This shaft turns a bar of workpieces over, half a turn at a time, with up to 1.35 N m. Datum: the front face of the front bearing plate; z runs forward along the axis, y up.

Two 6000 bearings (10 x 26 x 8) sit at z -8 to 0 and -48 to -40. Only the front one may fix the shaft lengthwise. Between them a belt pulley with a 10 mm bore has its set screw at z -20.5.

In front, the shaft carries a 6 mm thick cradle from z 10 to 41, its top face 5 mm below the axis. Screws (M3) and 4 mm dowels share a rectangle of 14 x 20 mm round z 26: screws at (x, z) = (-7, 16) and (7, 36), dowels at the other corners. A glue needle must reach through the shaft at z 26, through the cradle's window of 20 x 10 mm. A home sensor watches a 3 mm pin at z 4.5; with the cradle level and facing up, the pin points 207° counterclockwise from the right, seen from the front, and it starts 15 mm from the axis. An operator presses down with 50 N at z 26. We need 300 a year.

Shaft and cradle seat are one piece, so there is no joint between them to slip. I turn it from C45, with both bearing seats in one chucking to keep them in line, then mill the head and blacken it.

The shaft is 10 mm, as the bearings ask. Pressing with 50 N, 30 mm ahead of the front bearing's middle, gives 1,500 N mm, or 15 MPa. The front seat is 10.01 mm and tight; the rest is 9.99 mm, so pulley and rear bearing slide on. A 14 mm shoulder stands against the front bearing, and a clip groove behind the rear one leaves 0.3 mm of float for the plates' tolerances.

The head is 40 mm in diameter and reaches to z 41. From z 9.5 on it is cut down to 11 mm below the axis, which puts a 6 mm cradle at the right height. A 20 x 10 mm slot lets the needle through. A flat takes the pulley's set screw, and a reamed hole in the rim takes the home pin.

The part in build123d (millimetres):

```python
"""Spindle. The fourth axis: a shaft whose head is cut down to a seat for the cradle."""

from build123d import *

PRESS = 0.02
R_Y, R_Z, BAR_Z = 108, 336, 331  # the axis lies just over the nests' floor, so that both faces of the work come within the needle's stroke
PLATE_T = 12
MOTOR_PLATE_Z = -36
R_HUB_Z = -20.5
CRADLE_D, CRADLE_Z, CRADLE_STEP, CRADLE_CROWN, SPINDLE_D = 40, (1, 41), 9.5, 7.5, 10
CLIP_GROOVE = 1.05
SPINDLE_SLIP, SPINDLE_SEAT = (SPINDLE_D - 0.01) / 2, (SPINDLE_D + 0.01) / 2  # g6 under pulley and rear bearing, m5 in the front one
SPINDLE_SHAFT = [(4.5, -53), (SPINDLE_SLIP, -52.5), (SPINDLE_SLIP, -10), (SPINDLE_SEAT, -9), (SPINDLE_SEAT, 0), (7, 0), (7, CRADLE_Z[0]), (CRADLE_D / 2, CRADLE_Z[0])]
SPINDLE_FLOAT = 0.3  # takes up the plates' tolerances
SPINDLE_GROOVE = (MOTOR_PLATE_Z - PLATE_T - SPINDLE_FLOAT - CLIP_GROOVE, MOTOR_PLATE_Z - PLATE_T - SPINDLE_FLOAT)
R_FLAG_ANGLE = 207
R_FLAG_Z = 4.5
R_FLAG_ROOT = 15
WORK_Y = 82
WINDOW = (20, 10)
CRADLE_T = 6
CRADLE_SCREWS, CRADLE_DOWELS = [(-7, 10), (7, -10)], [(-7, -10), (7, 10)]
CUT = Mode.SUBTRACT
ORIGIN = [(0, 0)]
WAY = {"+x": (1, 0, 0), "-x": (-1, 0, 0), "+y": (0, 1, 0), "-y": (0, -1, 0), "+z": (0, 0, 1), "-z": (0, 0, -1)}


def on(side, level, points=ORIGIN, frame=Location()):
    """Places on the face that looks toward side, their z pointing out of it."""
    k = "xyz".index(side[1])
    return [frame * Plane((*p[:k], level, *p[k:]), (0, 1, 0) if k == 0 else (1, 0, 0), WAY[side]).location for p in points]


def both(half):
    return (-half, half)


def outline(points):
    """A face through (x, y) or (x, y, corner radius)."""
    face = Face(Wire.make_polygon([p[:2] for p in points]))
    for x, y, radius in (p for p in points if len(p) == 3):
        face = face.fillet_2d(radius, [face.vertices().sort_by_distance((x, y, 0))[0]])
    return face


def block(x, y, z, mode=Mode.ADD):
    with Locations((sum(x) / 2, sum(y) / 2, sum(z) / 2)):
        Box(abs(x[1] - x[0]), abs(y[1] - y[0]), abs(z[1] - z[0]), mode=mode)


def turned(profile, mode=Mode.ADD):
    """Revolves (radius, z) points about Z."""
    revolve(Plane.XZ * outline(profile), Axis.Z, mode=mode)


def ring(inner, outer, z, mode=Mode.ADD):
    turned([(inner / 2, z[0]), (outer / 2, z[0]), (outer / 2, z[1]), (inner / 2, z[1])], mode)


def drill(places, d, depth):
    with Locations(*places):
        Cylinder(d / 2, depth, align=(Align.CENTER, Align.CENTER, Align.MAX), mode=CUT)


def ream(places, d, depth):
    """A blind reamed hole of diameter d for a pin, here PRESS under the pin's size; it ends in the drill's point."""
    for at in places:
        revolve(at * (Plane.XZ * outline([(0, 0), (d / 2, 0), (d / 2, -depth), (0, -depth - 0.3 * d)])), Axis(at), mode=CUT)


work, seat = R_Y - WORK_Y, BAR_Z - CRADLE_T - R_Z
with BuildPart() as p:
    turned([(0, SPINDLE_SHAFT[0][1]), *SPINDLE_SHAFT, (CRADLE_D / 2, CRADLE_Z[1] - 0.5), (CRADLE_D / 2 - 0.5, CRADLE_Z[1]), (0, CRADLE_Z[1])])
    ring(8, SPINDLE_D + 1, SPINDLE_GROOVE, CUT)  # DIN 6799 8
    block(both(CRADLE_D), (CRADLE_CROWN, CRADLE_D), CRADLE_Z, CUT)
    block(both(CRADLE_D), (seat, CRADLE_D), (CRADLE_STEP, CRADLE_Z[1]), CUT)
    block(both(SPINDLE_D), (SPINDLE_D / 2 - 0.5, SPINDLE_D), (R_HUB_Z - 4, R_HUB_Z + 4), CUT)  # flat for the pulley's set screw
    with BuildSketch(Plane.XZ):
        with Locations((0, work)):
            SlotOverall(*WINDOW)
    extrude(amount=CRADLE_D, mode=CUT)
    drill(on("+y", seat, [(x, work - y) for x, y in CRADLE_DOWELS]), 4 - PRESS, CRADLE_D / 2)
    drill(on("+y", seat, [(x, work - y) for x, y in CRADLE_SCREWS]), 3, CRADLE_D / 2)
    ream(on("+x", CRADLE_D / 2, [(0, R_FLAG_Z)], Rot(0, 0, R_FLAG_ANGLE)), 3 - PRESS, CRADLE_D / 2 - R_FLAG_ROOT + 1)

result = p.part
```
